Please design the floor that carries the batteries under a tracked carrier. It hangs between two 40 mm square cross members with 280 mm between them and their undersides level. It may reach 10 mm below them.

Measure forward from the rear member's front face. The battery pack is 154 mm long, 362 wide and weighs 24 kg; its centre is at 199 mm, and it rests on foam strips 20 mm wide at 30 and 150 mm either side of the centreline. Leave 4 mm for foam at each side of it. A regulator with a foot 80 x 184 mm is centred at 55 mm. Two hold-down points lie at 93 mm, 115 either side.

The machine has no springs, so allow three times the pack's weight. Mud and hose water must run out.

Three times 24 kg is about 710 N, standing nearer the front member. That bends the floor by some 30 N m. A 2 mm sheet of S235, less two drain slots, then sees about 130 MPa without any help from its sides.

The floor is 307 mm long, so it laps 13.5 mm under each cross member for the welds. The sides fold up to 25 mm and are only 279 mm long, so they rise between the members with 0.5 mm to spare at each end. They stand 370 mm apart inside: the pack plus 4 mm of foam each side.

Four slots of 70 x 14 mm drain it. Two lie between the foam strips under the pack and two beyond the regulator's ends. Laser cutting and two plain folds need no tooling.

CAD program (CadQuery, mm):

```python
"""Belly tray. x runs forward, with the rear member's front face at x = 45; z = 0 is the floor's underside, and the members stand on its top at z = 2."""

import cadquery as cq

MEMBER = 40
MID_X, FRONT_X = 25, 345  # the tray hangs between the machine's middle cross member, the brief's rear member, and the front one
TRAY_T = 2
TRAY_HALF = 185
TRAY_SIDE = 25
TRAY_LAP = 14
TRAY_GAP = 0.5
DRAIN = (70, 14)
TRAY_DRAINS = [(100, -150), (100, 150), (244, -75), (244, 75)]

TRAY_BAY = (MID_X + MEMBER / 2 + TRAY_GAP, FRONT_X - MEMBER / 2 - TRAY_GAP)
start, end = TRAY_BAY
rear, front = start - TRAY_LAP, end + TRAY_LAP

# floor, lapping under the members at both ends
floor = (
    cq.Workplane("XY", origin=(rear, 0, 0))
    .box(front - rear, 2 * (TRAY_HALF - 2 * TRAY_T), TRAY_T, centered=(False, True, False))
    .edges("|Z")
    .fillet(4)
)

# folded sides, between the members
inside = (
    cq.Workplane("XY", origin=(start, 0, TRAY_T))
    .box(end - start, 2 * TRAY_HALF, TRAY_SIDE, centered=(False, True, False))
    .edges("|X and <Z")
    .fillet(TRAY_T)
)
channel = (
    cq.Workplane("XY", origin=(start, 0, 0))
    .box(end - start, 2 * (TRAY_HALF + TRAY_T), TRAY_SIDE, centered=(False, True, False))
    .edges("|X and <Z")
    .fillet(2 * TRAY_T)
    .cut(inside)
)

drains = cq.Workplane("XY").pushPoints(TRAY_DRAINS).slot2D(*DRAIN).extrude(TRAY_T)

result = floor.union(channel).cut(drains)
```
